- Couples laser and photodiode arrays on a circuit board to a fibre ferrule lying along the board, at 850 nm.
- Datum: z from the board's face, x from the ferrule's front face toward the chips, y from the middle.
- Arrays: at x 2.6, y ±1, tops at z 0.15, four channels each at 0.25 pitch, light square to the board.
- Chips: 2.2 x 3 x 0.25 at (4.0, ±1.8); bond wires reach x 5.55 and y ±3.3 and must not be touched.
- Ferrule: face 6.4 x 2.5, flange 7 x 3 at its back; fibres at z 1.8, 0.25 pitch, the outer four on each side used; two holes of 0.7, 4.6 apart.
- A steel clip straddles both and presses them together with about 8 N. Its rear leg, at x 7.2, has a window 1.8 wide with its lower edge at z 1.7.
- Room: y ±4.4, z up to 4.4; the clip's back, 8 wide, passes over the block with its underside at z 3.8.
- Up to 95 °C; 200,000 a year.

Light must turn through a right angle and be refocused, eight times over, in one moulded piece. Clear PPSU stands the heat. With an index of 1.64 total reflection starts at 37.6°, so a bare 45° face turns the beam.

Lenslets of 0.25 mm radius focus at 0.25/0.64 = 0.39 mm. The arrays and the fibre ends lie at that distance. At 0.03 mm of sag each lenslet is 0.24 mm across, just inside the pitch.

A cavity 0.57 mm high leaves 0.32 mm over the chips for the wires, and its rim is glued to the board all round. Posts of 0.695 mm, 1.4 mm long, enter the ferrule's holes and align it.

At the rear a ramp spreads the clip, and a barb standing out 0.5 mm catches its window. The tool parts at beam height, and one slide forms the posts and the fibre-side lenslets.

The part in CadQuery (millimetres):

```python
"""Lens block. Lenslets over the arrays, a 45 degree mirror, lenslets before the fibres, two posts for the ferrule, and a ramp and a barb for the clip."""

import cadquery as cq

DRAFT = 1
CORE_DRAFT = 3
LENS_L = 7.2
LENS_W = 8.6
LENS_H = 3.3
LENS_WALL = 1
LENS_POST = 1.4
POST_D = 0.695
BEAM_H, MIRROR_X = 1.8, 2.6
ARRAY_Y = 1
ARRAY = (0.3, 1, 0.15)
LENSLET_R, LENSLET_SAG, INDEX = 0.25, 0.03, 1.64
LENSLET_X = LENSLET_R / (INDEX - 1) + LENSLET_SAG  # fibres and arrays each lie in their lenslets' focus
LENS_ROOM = ARRAY[2] + LENSLET_X
CATCH_L, CATCH_W, CATCH_H = 1.2, 1.6, 0.5
CATCH_LAND, CLIP_LEAD = 0.2, 0.7  # one ramp from the lens block's top to its barb spreads the clip
FLANGE_W = 7
PIN_PITCH = 4.6
FIBRE_PITCH = 0.25
SIDES = (1, -1)


def block(xs, ys, zs):
    """A box between two values on each axis."""
    middle = tuple(sum(v) / 2 for v in (xs, ys, zs))
    return cq.Workplane("XY", origin=middle).box(*(b - a for a, b in (xs, ys, zs)))


def across(points, half):
    """A side profile of (x, z) points, extruded by half to both sides of y = 0."""
    return cq.Workplane("XZ").polyline(points).close().extrude(half, both=True)


def drafted(x0, x1, half, z, r, amount, angle):
    """A rounded rectangle at height z, extruded so that it narrows by angle, or widens if that is negative."""
    sketch = cq.Sketch().rect(x1 - x0, 2 * half).vertices().fillet(r)
    return cq.Workplane("XY", origin=((x0 + x1) / 2, 0, z)).placeSketch(sketch).extrude(amount, taper=angle)


lanes = [side * (ARRAY_Y + (k - 1.5) * FIBRE_PITCH) for side in SIDES for k in range(4)]
sunk = LENSLET_R - LENSLET_SAG

core = (
    drafted(LENS_WALL + 0.2, LENS_L - LENS_WALL + 0.2, LENS_W / 2 - LENS_WALL + 0.2, LENS_ROOM, 0.5, -LENS_ROOM, -CORE_DRAFT)
    .faces(">Z")
    .edges()
    .fillet(0.3)
)
ramp = across([(LENS_L - CLIP_LEAD, LENS_H), (LENS_L + CATCH_H, BEAM_H + CATCH_LAND), (LENS_L + CATCH_H, LENS_H)], LENS_W)
mirror = across(
    [(MIRROR_X + BEAM_H - LENS_H, LENS_H), (MIRROR_X + 0.25, BEAM_H - 0.25), (MIRROR_X + 1.25, BEAM_H - 0.25), (MIRROR_X + 1.4, LENS_H)],
    2,
)
lenslets = (
    cq.Workplane("XY")
    .pushPoints([(MIRROR_X, y, LENS_ROOM + sunk) for y in lanes] + [(LENSLET_X + sunk, y, BEAM_H) for y in lanes])
    .sphere(LENSLET_R, combine=False)
)
posts = (
    cq.Workplane("YZ")
    .pushPoints([(side * PIN_PITCH / 2, BEAM_H) for side in SIDES])
    .circle(POST_D / 2)
    .extrude(-LENS_POST)
)

result = (
    drafted(0, LENS_L, LENS_W / 2, BEAM_H, 0.5, LENS_H - BEAM_H, DRAFT)
    .union(drafted(0, LENS_L, LENS_W / 2, BEAM_H, 0.5, -BEAM_H, DRAFT))
    .union(block((0, LENS_WALL), (-FLANGE_W / 2 - 0.3, FLANGE_W / 2 + 0.3), (0, LENS_H)))
    .union(block((LENS_L - 0.1, LENS_L + CATCH_H), (-CATCH_W / 2, CATCH_W / 2), (BEAM_H, BEAM_H + CATCH_L)))
    .cut(ramp)
    .cut(core)
    .cut(mirror)
    .cut(block((0, LENSLET_X), (-1.75, 1.75), (BEAM_H - 0.5, BEAM_H + 0.5)))
    .union(lenslets)
    .union(posts)
    .faces("<X")
    .edges()
    .chamfer(0.1)
)
```
